The last gear of a toy's wheel drive turns a steel axle at about 216 rpm, with 10.5 mN m steadily and 25 when the motor stalls. The axle has a 2.4 mm shank that steps down to a knurled 1.5 mm seat, which a small cone widens to 1.66 mm at the step, over 0.2 mm of length; take the step as datum, with the seat running inboard. The driving pinion has nine teeth of module 0.4, 20° and +0.3 profile shift, at 7.6 mm centres, and reaches from 0.4 mm outboard to 1.7 mm inboard. A bearing face lies 1.75 mm inboard. On the other side a fixed thrust pad stands 0.15 mm outboard, 1.45 to 2.65 mm from the axis, and another gear's flank passes at 0.4 mm. 400,000 a year, greased once for life.

At 7.6 mm centres and module 0.4, a nine-tooth pinion needs a wheel of 29 teeth. I shift its profile by −0.3 to match the pinion; the tip diameter is then 12.16 mm. At stall the tooth force is 25 / 5.8 = 4.3 N, spread over 1.6 mm of face. Acetal is my choice because it slides well on the pad and moulds accurately at this size.

The 1.6 mm width fills the space between the step and the bearing, less 0.15 mm of end play.

On the outer face the web is sunk by 0.5 mm between hub and rim. This brings its thickness to 1.1 mm, nearer that of the rim, so the gear shrinks evenly and stays round. The hub stays full height to 4.8 mm diameter, as the thrust pad runs on it.

Stall torque is 25 / 0.75 = 33 N at the seat. A 1.46 mm bore pressed over the knurl carries it by bite as well as friction. Chamfers at both ends clear the step's small cone.

The part in CadQuery (millimetres):

```python
"""Axle gear."""

import math
import cadquery as cq

MODULE, WHEEL_TEETH, SHIFT, BACKLASH, PRESSURE_ANGLE = 0.4, 29, 0.3, 0.08, 20
GEAR_W = 1.6
WEB_SINK = 0.5
PRESS = 0.04
GEAR_SEAT_D = 1.5


def teeth(count):
    """Involute teeth, with a gap at +x and a tooth at -x."""
    angle = math.radians(PRESSURE_ANGLE)
    shift, pitch = -SHIFT, MODULE * count / 2
    base, tip, root = pitch * math.cos(angle), pitch + MODULE * (1 + shift), pitch - MODULE * (1.25 - shift)
    involute = lambda a: math.tan(a) - a
    half = lambda r: (math.pi / 2 + 2 * shift * math.tan(angle) - BACKLASH / MODULE / 2) / count + involute(angle) - involute(math.acos(min(base / r, 1)))
    at = lambda r, a: (r * math.cos(a), r * math.sin(a))
    middle, step = (base + tip) / 2, math.tau / count
    profile = cq.Workplane("XY")
    for k in range(count):
        mid = (k + 0.5) * step
        start = at(root, mid - half(root))
        profile = profile.lineTo(*start) if k else profile.moveTo(*start)
        profile = (
            profile.lineTo(*at(base, mid - half(base)))
            .threePointArc(at(middle, mid - half(middle)), at(tip, mid - half(tip)))
            .lineTo(*at(tip, mid + half(tip)))
            .threePointArc(at(middle, mid + half(middle)), at(base, mid + half(base)))
            .lineTo(*at(root, mid + half(root)))
        )
    return profile.close()


def bored(d, z0, z1):
    """A bore with a lead-in at both ends, to be taken from a hub."""
    step = 0.3
    return (
        cq.Workplane("XZ")
        .polyline([(0, z0), (d / 2 + 0.12, z0), (d / 2, z0 + step), (d / 2, z1 - step), (d / 2 + 0.12, z1), (0, z1)])
        .close()
        .revolve(360, (0, 0, 0), (0, 1, 0))
    )


def sunk_web(hub_r):
    """A gear's web lies below its hub and rim."""
    return (
        cq.Workplane("XZ")
        .polyline([(hub_r, 0), (4.3, 0), (4.2, WEB_SINK), (hub_r + 0.1, WEB_SINK)])
        .close()
        .revolve(360, (0, 0, 0), (0, 1, 0))
    )


result = (
    teeth(WHEEL_TEETH)
    .extrude(GEAR_W)
    .cut(sunk_web(2.4))
    .cut(bored(GEAR_SEAT_D - PRESS, 0, GEAR_W))
)
```
